One pole of a turning mains joint, at the cord end of a hair straightener, is a round pin that spins between two spring leaves while it carries 2.4 A. The leaves are 3 mm wide, made for a 2 mm diameter, and press with about 1 N each, centred 2 mm behind the pin's tip. From 4.5 mm behind the tip the pin is buried in moulded nylon and must not creep in it; there a sleeve of 6 mm bore, at the other pole, surrounds it from 5.6 to 10.6 mm behind the tip, and runs on along one side to 20.6 mm. A stranded copper core of 0.75 mm² has to be joined to its rear end before moulding, and 300,000 pins are needed a year.

At this number the pin is cold headed from 2 mm brass wire, with almost no waste. C260 is the grade that stands such forming. A 3 µm silver plating keeps the sliding contact's resistance low.

The front is plain and 2 mm across, with a 0.2 mm chamfer that takes the sharp edge off the tip. The pin is lowered between the leaves sideways, and their flared ends lead it in.

The rear 4 mm is upset to 2.4 mm, and a second blow sinks a bore of 1.3 mm, 3.3 mm deep. The bare strand fits that bore, and the 0.55 mm wall is crimped on it, so no solder is needed. Even at this widest place 1.8 mm of nylon remains to the sleeve.

A rolled groove, 0.8 mm wide and 0.15 mm deep, lies 7.5 mm behind the tip. Nylon fills it and keys the pin lengthwise.

The model, in CadQuery:

```python
"""Contact pin."""

import cadquery as cq

PIN_D, PIN_X, PIN_EDGE, PIN_GROOVE, PIN_GROOVE_Z = 2, (13, 23.5), 0.2, 1.7, (7.5, 8.3)
CRIMP_D, CRIMP_L, CRIMP_BORE, CRIMP_DEPTH = 2.4, 4, 1.3, 3.3  # the pin's barrel for the live core, drawn before it is crimped

r, neck, top = PIN_D / 2, PIN_X[1] - PIN_X[0], PIN_X[1] - PIN_X[0] + CRIMP_L

pin = (
    cq.Workplane("XZ")
    .polyline([
        (0, 0),
        (r - PIN_EDGE, 0),
        (r, PIN_EDGE),
        (r, neck - PIN_EDGE),
        (CRIMP_D / 2, neck),
        (CRIMP_D / 2, top),
        (0, top),
    ])
    .close()
    .revolve(360, (0, 0, 0), (0, 1, 0))
    .faces(">Z")
    .workplane()
    .hole(CRIMP_BORE, CRIMP_DEPTH)
)

groove = (
    cq.Workplane("XY", origin=(0, 0, PIN_GROOVE_Z[0]))
    .circle(PIN_D)
    .circle(PIN_GROOVE / 2)
    .extrude(PIN_GROOVE_Z[1] - PIN_GROOVE_Z[0])
)
pin = pin.cut(groove)  # keys it in the nylon

result = pin
```
